Pots on a camping burner stand on four folding supports set at 90° to each other. Design one. Radii are from the burner's axis, heights from the hinge axis.

- Hinge: at 52 mm radius, on a fixed post 9 mm wide. A 3 mm shoulder rivet with a 2.2 mm tail passes through both; a spring washer sits on each side in 0.7 mm of room.
- The post's outer edge is upright, at 57 mm radius, from 12.7 mm below the hinge up to its level. It is there to stop the support when folded out.
- Pots stand 7 mm above the hinge. The smallest has a 110 mm base.
- Load: 25 N, at the outer end at worst.
- For packing it swings inward over the burner, whose 50 mm cap has its top 9.5 mm below the hinge. All four fold at once and must not collide.
- Flame and spilled food; 12,000 a year.

Folding out has to end on something solid, because washers only hold by friction. The support is a U channel whose web starts just outside the post and butts on its edge 5.5 mm below the hinge. A 25 N load at the tip presses there with 25 × 37 / 5.5 ≈ 170 N.

The flanges run from 42 to 89 mm radius, so a 110 mm pot lies on them with margin. Folded in, the tip is 15 mm from the axis; each support is 12.4 mm wide, so the four don't meet. The tip comes to rest on the burner cap at 184°.

Outside the stop, the two flanges are about 12.5 mm deep: 25 × 32 / 52 mm³ ≈ 15 MPa. That leaves plenty for hot metal, so 1 mm stainless 304 is enough.

One flange has a 3.1 mm hole for the rivet's shoulder, the other 2.3 mm for its tail. The top edge has six shallow notches, and each flange two small holes. It is made in a progressive die, with the web as carrier.

The model, in FreeCAD:

```python
"""Pot support, drawn lying on its web: the origin is on the web's underside at the stop, and x runs outward along it.

In use the web rises outward at 12 degrees. The heights below put the hinge axis at 90.
"""

import FreeCAD as App
import Part
from FreeCAD import Vector
from math import cos, radians, sin, tan

RIVET_D = 3
SUPPORT_T = 1
POST_W = 9
WAVE_GAP = 0.7
SUPPORT_TAIL_D = 2.2
SUPPORT_W = POST_W + 2 * (WAVE_GAP + SUPPORT_T)
HINGE_R = 52
HINGE_Z = 90
KNUCKLE = 5
SUPPORT_IN, SUPPORT_OUT, SUPPORT_TOP, SUPPORT_LOW, SUPPORT_SLOPE = 42, 89, 97, 83.5, 12
TOOTH_PITCH, TOOTH_DEEP, TEETH, EYE_D, EYES = 6, 0.9, 6, 2, ((60, 92), (45.5, 91))


def rounded(y, corners):
    """A closed outline in the plane at y from corners (x, z) or (x, z, radius). The first corner is sharp."""
    points = [Vector(c[0], y, c[1]) for c in corners]
    edges = []
    last = points[0]
    for k, (p, c) in enumerate(zip(points[1:], corners[1:]), 1):
        if len(c) > 2:
            back, on = [(points[n % len(points)] - p).normalize() for n in (k - 1, k + 1)]
            half = back.getAngle(on) / 2
            cut = c[2] / tan(half)
            start, end = p + back * cut, p + on * cut
            middle = p + (back + on).normalize() * (c[2] / sin(half) - c[2])
            edges.append(Part.LineSegment(last, start).toShape())
            edges.append(Part.Arc(start, middle, end).toShape())
            last = end
        else:
            edges.append(Part.LineSegment(last, p).toShape())
            last = p
    edges.append(Part.LineSegment(last, points[0]).toShape())
    return Part.Wire(edges)


def trough(start, length, width, height, z, radius):
    """A block along x, standing on z, with its two long bottom edges rounded."""
    box = Part.makeBox(length, width, height, Vector(start, -width / 2, z))
    bottom = [e for e in box.Edges if e.BoundBox.XLength > length / 2 and e.CenterOfMass.z < z + height / 2]
    return box.makeFillet(radius, bottom)


def channel(side, width, t):
    """A U channel with its web on z = 0. The flange's corners (x, z) start and end on the bend, at the web's two ends."""
    start, length = side[0][0], side[-1][0] - side[0][0]
    inside = trough(start, length, width - 2 * t, 3 * t, t, t)
    solid = trough(start, length, width, 3 * t, 0, 2 * t).cut(inside)
    flanges = [Part.Face(rounded(y, side)).extrude(Vector(0, -t, 0)) for y in (t - width / 2, width / 2)]
    return solid.multiFuse(flanges).removeSplitter()


def along(origin, slope, corners):
    """Corners (radius, height) as seen from a web that starts at origin and rises at slope."""
    c, s = cos(radians(slope)), sin(radians(slope))
    return [((r - origin[0]) * c + (h - origin[1]) * s, (h - origin[1]) * c - (r - origin[0]) * s, *k) for r, h, *k in corners]


SUPPORT_ROOT = (HINGE_R + KNUCKLE + SUPPORT_T * sin(radians(SUPPORT_SLOPE)), SUPPORT_LOW)
SUPPORT_WEB = 27
TOOTH_XS = [SUPPORT_OUT - 4 - k * TOOTH_PITCH for k in reversed(range(TEETH))]
SUPPORT_SIDE = [(0, 2 * SUPPORT_T), (0, 3 * SUPPORT_T, 0.5), (-7, 3 * SUPPORT_T, 4)] + along(SUPPORT_ROOT, SUPPORT_SLOPE, [
    (SUPPORT_IN, SUPPORT_LOW + 4, 2), (SUPPORT_IN, SUPPORT_TOP, 3),
    *[c for x in TOOTH_XS for c in ((x - 3.4, SUPPORT_TOP, 0.6), (x - 1.7, SUPPORT_TOP - TOOTH_DEEP, 0.6), (x, SUPPORT_TOP, 0.6))],
    (SUPPORT_OUT, SUPPORT_TOP, 1.5),
]) + [(SUPPORT_WEB + 5.5, 3 * SUPPORT_T, 1), (SUPPORT_WEB, 3 * SUPPORT_T, 0.5), (SUPPORT_WEB, 2 * SUPPORT_T)]
SUPPORT_HOLES = {k: along(SUPPORT_ROOT, SUPPORT_SLOPE, [(HINGE_R, HINGE_Z, d + 0.1), *[(*at, EYE_D) for at in EYES]])
                 for k, d in ((1, RIVET_D), (-1, SUPPORT_TAIL_D))}  # in the flanges at +y and -y

support = channel(SUPPORT_SIDE, SUPPORT_W, SUPPORT_T)
for k, holes in SUPPORT_HOLES.items():
    for x, z, d in holes:
        support = support.cut(
            Part.makeCylinder(d / 2, 4 * SUPPORT_T, Vector(x, k * SUPPORT_W / 2 - 2 * SUPPORT_T, z), Vector(0, 1, 0))
        )

result = support
Part.show(result)
```
